- Ties the two beams of a track's bed together at each support, and carries the floor tray.
- Datum: middle of the bed, at tray level.
- Beams: inner faces 125 mm to either side; their underside is 45 mm below tray level, and nothing may hang lower.
- Tray: 2 mm sheet, lying on top, held by M5 × 8 screws at 70 mm to either side.
- A rack's seat, 40 mm wide, is welded on top against the left beam.
- Load: in an emergency stop one beam is pushed down and the other pulled up. That bends the member's ends with 1.4 kN m.
- Coolant drips past it.
- Quantity: 400 a year.

Bending at the welded ends governs, within 45 mm of height. A tube of 60 × 40 × 5 mm in S235, sawn to 250 mm, lies flat with its 40 mm upright. It stays 5 mm above the beams' underside.

Its modulus, allowing for the rounded corners, is about 9.2 cm³. The end moment gives 1,400 / 9.2 = 152 MPa, against a yield of 235.

The 60 mm width leaves 40 mm of flat between the rounded corners, on which rack seat and tray rest. The 5 mm wall takes the tray's screws directly: 6 mm of an M5 × 8 is left below the sheet, enough to use the full wall. Both threads are cut after welding, through the top wall only, so spatter and heat do not spoil them.

CAD program (FreeCAD, mm):

```python
"""Cross member. The origin is the middle of the tube, 20 mm below tray level; x runs across the track."""

import FreeCAD as App
import Part
from FreeCAD import Vector

BEAM_W = 100
BEAM_X = 175
BED_IN = BEAM_X - BEAM_W / 2
MEMBER_W, MEMBER_H, MEMBER_WALL, MEMBER_R, MEMBER_SCREW_X = 60, 40, 5, 10, 70


def rounded_bar(length, w, h, r):
    bar = Part.makeBox(length, w, h, Vector(-length / 2, -w / 2, -h / 2))
    long_edges = [e for e in bar.Edges if abs(e.CenterOfMass.x) < 1e-6]
    return bar.makeFillet(r, long_edges)


def tube(length, w, h, wall, r):
    outer = rounded_bar(length, w, h, r)
    inner = rounded_bar(length, w - 2 * wall, h - 2 * wall, r - wall)
    return outer.cut(inner)


member = tube(2 * BED_IN, MEMBER_W, MEMBER_H, MEMBER_WALL, MEMBER_R)
for a in (-1, 1):
    hole = Part.makeCylinder(5 / 2, 4 * MEMBER_WALL, Vector(a * MEMBER_SCREW_X, 0, MEMBER_H / 2 - 2 * MEMBER_WALL))
    member = member.cut(hole)

result = member
Part.show(result)
```
